On the right of a racing motorcycle, one part must hold the footpeg, the rear master cylinder, the pedal's stop and a switch bracket; we build 300 a year. Measured from the lower frame bolt at the frame's face (rearward, up), the frame's M8 threads are at 0, 0 and 38, 75 mm; the peg at 138, 21 has a 19.4 mm nose with upright flats 15.9 mm apart, seats 6 mm outboard under an M10 bolt, and carries a 28 mm shim that bears at 11 mm; the cylinder's tapped M6 lugs lie against the inboard face at 104.5, 119.5 and 125.5, 74.5, with a guard under the same screws 10 mm outboard; the bracket's M6 screw enters from inboard at 71.8, 60.7; and the pedal's 14 mm stud rests at 173, 23 and needs an adjustable stop below it. The peg takes 1,500 N down, 77.5 mm outboard, and the cylinder 1.6 kN of thrust, 9 mm inboard.

Two loads shape this plate: 107 Nm of twist from the peg (1,500 N x 71.5 mm) and the master cylinder's thrust. I mill it from 7075-T6 plate, 12 mm thick, and clear anodise it.

A truss of two 16 mm arms and a strut joins the peg to the frame bolts. From its upper arm rise two uprights, 12 mm wide and 7 mm thick, ending in 10 mm bosses. The thrust acts 12.4 mm from their middle, so 1.6 kN gives 20 Nm; shared by both, that alone is about 100 MPa in bending out of the plate's plane. Bending in the plane comes on top and is still to be tested. The bosses are drilled 6.6 mm clear, so the screws clamp guard, boss and cylinder together.

Behind the peg a tail 7 mm deep passes 3.5 mm below the stud. An M5 thread up through it takes the stop screw, which sets the pedal's height. A tapped M6 hole in the upper arm holds the switch bracket.

The model, in FreeCAD:

```python
"""Right hanger, from the lower frame bolt at the frame's face: y up, z outboard.

It is drawn with x rearward and mirrored at the end, so in the result x points forward.
"""

import FreeCAD as App
import Part
from FreeCAD import Vector
from math import acos, atan2, cos, degrees, hypot, pi, sin


def along(start, end):
    """A place at start whose x axis points at end."""
    return App.Placement(start, App.Rotation(Vector(0, 0, 1), degrees(atan2(end.y - start.y, end.x - start.x))))


def offset(x, y, z=0):
    """A place at (x, y, z), not turned."""
    return App.Placement(Vector(x, y, z), App.Rotation())


EDGE = 0.7  # chamfer on milled outlines
M6_CLEAR = 6.6
M8_CLEAR = 8.5
M10_CLEAR = 10.5
LOWER, UPPER, PEG = Vector(0, 0, 0), Vector(38, 75, 0), Vector(138, 21, 0)
HANGER_T, BOSS_R, PEG_BOSS_R = 12, 10, 16
ARM_W, WEB_R, CROTCH_R = 16, 4, 5.5
STRUT_W, STRUT_OFFSET = 11, 24
CBORE_D, CBORE_DEPTH = 15, 8  # for M8 socket heads, ISO 4762
FLUTE_W, FLUTE_DEPTH, FLUTE_R = 9.5, 3, 3.97
RELIEF = [(0, 0, 20), (-23.5, 17, -7), (-26, 2.5, 7.5), (-26, -20, 7.5)]  # round the peg: room for the lever's hub, with a root of FLUTE_R
RELIEF_DEPTH, SEAT_DEPTH = 1, 5  # the seat takes the peg's nose
LOWER_ARM = along(LOWER, PEG) * offset(0, ARM_W / 2 - BOSS_R)
UPPER_ARM = along(UPPER, PEG) * offset(0, BOSS_R - ARM_W / 2)
FLUTES = [
    (LOWER_ARM * offset(24, 0), 17.5),
    (LOWER_ARM * offset(75, 0), 52),
    (UPPER_ARM * offset(72, 1), 32),
]  # middle, length
UPRIGHT_W, UPRIGHT_T, UPRIGHT_LEAN = 12, 7, 22
CYLINDER_BOSS_R, CYLINDER_BOSS_T = 7.5, 10
CYLINDER_SCREWS, UPRIGHT_L = [Vector(104.5, 119.5, 0), Vector(125.5, 74.5, 0)], [68, 40]  # clear for M6: the screws clamp guard and bosses to the master cylinder's tapped lugs
TAIL_L, TAIL_W, TAIL_DROP = 42, 7, 12  # behind the right peg; it carries the brake pedal's stop screw
ANCHOR = (UPPER_ARM * offset(36.5, 1.5)).Base  # the switch bracket's screw
NOSE_D = 19.5
NOSE_W = 16
NOSE_R = 3.5
BRAKE_STUD = Vector(35, 2, 0)
STOP = PEG + Vector(BRAKE_STUD.x, -TAIL_DROP - TAIL_W / 2, 0)  # under the tail: an M5 screw and its lock nut set the pedal's height


def bar(place, length, width, thickness):
    """A flat bar that runs from place along its x axis."""
    box = Part.makeBox(length, width, thickness)
    box.Placement = place * offset(0, -width / 2)
    return box


def disc(place, radius, thickness):
    """A round boss at place."""
    cylinder = Part.makeCylinder(radius, thickness)
    cylinder.Placement = place
    return cylinder


def belt(circles):
    """The outline of a belt that runs anticlockwise round circles (x, y, r)."""
    runs = []
    for (x0, y0, r0), (x1, y1, r1) in zip(circles, circles[1:] + circles[:1]):
        out = atan2(y1 - y0, x1 - x0) - acos((r0 - r1) / hypot(x1 - x0, y1 - y0))
        runs.append((
            Vector(x0 + r0 * cos(out), y0 + r0 * sin(out), 0),
            Vector(x1 + r1 * cos(out), y1 + r1 * sin(out), 0),
            out,
        ))
    edges = []
    for before, after, (x, y, r) in zip(runs, runs[1:] + runs[:1], circles[1:] + circles[:1]):
        turn = (after[2] - before[2]) % (2 * pi)
        if r < 0:
            turn -= 2 * pi
        middle = before[2] + turn / 2
        edges.append(Part.LineSegment(before[0], before[1]).toShape())
        edges.append(Part.Arc(before[1], Vector(x + r * cos(middle), y + r * sin(middle), 0), after[0]).toShape())
    return Part.Wire(edges)


def level_edges(solid, z):
    """The edges that lie flat at height z."""
    return [e for e in solid.Edges if all(abs(v.Z - z) < 1e-5 for v in e.Vertexes)]


def upright_edges(plate):
    """The edges of a plate that run through its thickness."""
    return [e for e in plate.Edges if abs(e.Vertexes[0].Z - e.Vertexes[-1].Z) > 1e-5]


def corners(plate):
    """The upright edges at which the outline of a plate on z = 0 has a kink."""
    outline = level_edges(plate, 0)

    def kinked(edge):
        foot = Vector(edge.CenterOfMass.x, edge.CenterOfMass.y, 0)
        a, b = [
            e.tangentAt(end)
            for e in outline
            for end in (e.FirstParameter, e.LastParameter)
            if (e.valueAt(end) - foot).Length < 1e-4
        ]
        return a.cross(b).Length > 0.02

    return [e for e in upright_edges(plate) if kinked(e)]


def truss(thickness):
    plate = bar(LOWER_ARM, (PEG - LOWER).Length, ARM_W, thickness).multiFuse([
        bar(UPPER_ARM, (PEG - UPPER).Length, ARM_W, thickness),
        bar(along(LOWER, UPPER) * offset(ARM_W, -STRUT_OFFSET), UPPER.Length - ARM_W, STRUT_W, thickness),
        disc(along(LOWER, PEG), BOSS_R, thickness),
        disc(along(UPPER, PEG), BOSS_R, thickness),
        disc(along(PEG, UPPER), PEG_BOSS_R, thickness),
        bar(offset(PEG.x, PEG.y - TAIL_DROP), TAIL_L, TAIL_W, thickness),
    ]).removeSplitter()
    tail_end = [e for e in upright_edges(plate) if e.CenterOfMass.x > PEG.x + TAIL_L - 1e-3]
    plate = plate.makeFillet(2, tail_end)
    # the crotch where the arms meet, just short of the peg's boss
    near = Vector(PEG.x - 19, PEG.y + 3, thickness / 2)
    crotch = min(upright_edges(plate), key=lambda e: (e.CenterOfMass - near).Length)
    plate = plate.makeFillet(CROTCH_R, [crotch])
    return plate.makeFillet(WEB_R, corners(plate))


def pocket(outline, depth, root_r):
    """What a round-nosed cutter takes out, down from z = 0."""
    solid = Part.Face(outline).extrude(Vector(0, 0, depth + root_r))
    solid = solid.makeFillet(root_r, level_edges(solid, 0))
    return solid.translated(Vector(0, 0, -depth))


# The truss with thinner posts on it
posts = [App.Placement(at, App.Rotation(Vector(0, 0, 1), -90 - UPRIGHT_LEAN)) for at in CYLINDER_SCREWS]
body = truss(UPRIGHT_T)
for place, length in zip(posts, UPRIGHT_L):
    body = body.multiFuse([
        bar(place, length, UPRIGHT_W, UPRIGHT_T),
        disc(place, CYLINDER_BOSS_R, UPRIGHT_T),
    ]).removeSplitter()
body = body.makeFillet(WEB_R, corners(body))
body = body.makeChamfer(EDGE, level_edges(body, 0))
full_depth = truss(HANGER_T - UPRIGHT_T)
full_depth = full_depth.makeChamfer(EDGE, level_edges(full_depth, HANGER_T - UPRIGHT_T))
body = body.fuse(full_depth.translated(Vector(0, 0, UPRIGHT_T))).removeSplitter()

bosses = [
    disc(offset(0, 0, UPRIGHT_T) * place, CYLINDER_BOSS_R, CYLINDER_BOSS_T - UPRIGHT_T)
    for place in posts
]
body = body.multiFuse(bosses).removeSplitter()

top = offset(0, 0, HANGER_T)
relief = pocket(belt(RELIEF), RELIEF_DEPTH, FLUTE_R)
body = body.cut(relief.translated(Vector(PEG.x, PEG.y, HANGER_T)))
for place, length in FLUTES:
    slot = belt([(-length / 2, 0, FLUTE_W / 2), (length / 2, 0, FLUTE_W / 2)])
    flute = pocket(slot, FLUTE_DEPTH, FLUTE_R)
    flute.Placement = top * place * flute.Placement
    body = body.cut(flute)

nose = Part.makeCylinder(NOSE_D / 2, RELIEF_DEPTH + SEAT_DEPTH).common(
    Part.makeBox(NOSE_W, 2 * NOSE_D, 4 * HANGER_T, Vector(-NOSE_W / 2, -NOSE_D, -2 * HANGER_T))
)
nose = nose.makeFillet(NOSE_R, upright_edges(nose))
body = body.cut(nose.translated(Vector(PEG.x, PEG.y, HANGER_T - RELIEF_DEPTH - SEAT_DEPTH)))

holes = [(LOWER, M8_CLEAR), (UPPER, M8_CLEAR), (PEG, M10_CLEAR), (ANCHOR, 6)]
holes += [(at, M6_CLEAR) for at in CYLINDER_SCREWS]
for at, diameter in holes:
    body = body.cut(Part.makeCylinder(diameter / 2, HANGER_T + 2, at - Vector(0, 0, 1)))
for at in (LOWER, UPPER):
    body = body.cut(Part.makeCylinder(CBORE_D / 2, CBORE_DEPTH + 1, at + Vector(0, 0, HANGER_T - CBORE_DEPTH)))
stop_hole = Part.makeCylinder(5 / 2, TAIL_W + 1, Vector(STOP.x, STOP.y, HANGER_T / 2), Vector(0, 1, 0))
body = body.cut(stop_hole)

result = body.mirror(Vector(0, 0, 0), Vector(1, 0, 0))
Part.show(result)
```
